We need the disc that shuts a high-vacuum valve of 100 mm bore. It carries the rubber ring and swings through 90° with its shaft.

Heights count from the shaft's axis, upward with the valve shut.

- Shaft: 12 across, with a flat at 4. Holes of 4.5 at ±25 along it and a 5 mm dowel in the middle hold the disc.
- Seat: a cone in the body, 102.1 across at height 6 and 100 at 12. Metal must not touch it at any angle.
- O-ring: 90 x 4, whose cord stretches to 3.9. It is centred at 9 and squeezed by 15%.
- Clamp ring: lies on the disc at 13, with a bore of 64 and four holes of 3.4 on a circle of 76. Its lip covers the O-ring from 10.85 up.

The O-ring must stay captive. One bar may act from either side. No hole may lead through. 30 a year.

The disc sits on the shaft's flat rather than round the shaft, so the O-ring runs unbroken above it. It is turned from 304, which suits high vacuum.

The ring's root is 94.4 across. The seat measures 101.06 at that height, which leaves 3.33 for a cord of 3.9 and so squeezes it by 15%. The disc's ledge lies at 7.15. With the clamp ring's lip at 10.85 the mouth is 3.7, narrower than the cord, so the ring can't come out.

The lower lip is 100.2 across. Its edge swings at a radius of √(50.1² + 7.15²) = 50.6, and the cone comes no nearer than 51.3, so 0.7 stays free.

A boss of 63.9 centres the clamp ring. It also makes the middle 12 thick, enough for blind M4 threads and the dowel's hole from below. Four blind M3 threads take the clamp ring. Air bends the disc over the shaft with only 398 x 21 / 1,750 = 5 MPa.

CAD program (build123d, mm):

```python
"""Butterfly disc. Sits on the shaft's flat, so that its ring runs all round clear of the shaft."""

from build123d import *

SIDES = (-1, 1)
STAND, HANG = (Align.CENTER, Align.CENTER, Align.MIN), (Align.CENTER, Align.CENTER, Align.MAX)
PITCH = {3: 0.5, 4: 0.7, 5: 0.8, 6: 1, 8: 1.25, 10: 1.5, 16: 2}
DOWEL_GRIP, REAM_STOCK = 0.02, 0.2  # a pressed dowel's hole is reamed under size; the drill leaves the stock
MAIN_FLATS = 8
MAIN_SEAL_Z = 9
MAIN_SCREWS = 50
MAIN_DISC_T = 12
DISC_ROOT = 94.4
DISC_MOUTH = 3.7
DISC_SPLIT = 13
DISC_LIP = 100.2
DISC_BOSS, DISC_CIRCLE, DISC_TOP, DISC_DOWEL = 64, 76, MAIN_FLATS / 2 + MAIN_DISC_T, (5, 12)


def circle_of(d, count, start=0):
    return [Rot(0, 0, start + k * 360 / count) * Pos(d / 2, 0) for k in range(count)]


def pair_of(pitch):
    return [Pos(side * pitch / 2, 0) for side in SIDES]


FLIP = Rot(180, 0, 0)


def rod(d, low, high, mode=Mode.ADD):
    with Locations((0, 0, low)):
        Cylinder(d / 2, high - low, align=STAND, mode=mode)


def bore(d, depth):
    """A blind hole from each current place along its -z."""
    Cylinder(d / 2, depth, align=HANG, mode=Mode.SUBTRACT)


def tapped(d, depth, pitch=None):
    """A blind thread, with the core hole running on below it."""
    pitch = pitch or PITCH[d]
    bore(d, depth)
    bore(round(d - pitch, 1), depth + 2 * pitch)


def reamed(d, depth):
    """A blind reamed hole, with the drilled one running on below it."""
    bore(d, depth)
    bore(round(d - REAM_STOCK, 1), depth + 1)


DISC_SCREWS, DISC_UNDERSIDE = circle_of(DISC_CIRCLE, 4, 45), Pos(0, 0, MAIN_FLATS / 2) * FLIP

low, ledge = MAIN_FLATS / 2, MAIN_SEAL_Z - DISC_MOUTH / 2
with BuildPart() as disc:
    rod(DISC_LIP, low, ledge)
    rod(DISC_ROOT, ledge, DISC_SPLIT)
    rod(DISC_BOSS - 0.1, DISC_SPLIT, DISC_TOP)
    with Locations(DISC_UNDERSIDE):
        reamed(DISC_DOWEL[0] - DOWEL_GRIP, DISC_DOWEL[1] / 2)
        with Locations(*pair_of(MAIN_SCREWS)):
            tapped(4, 7)
    with Locations((0, 0, DISC_SPLIT)), Locations(*DISC_SCREWS):
        tapped(3, 6)

result = disc.part
```
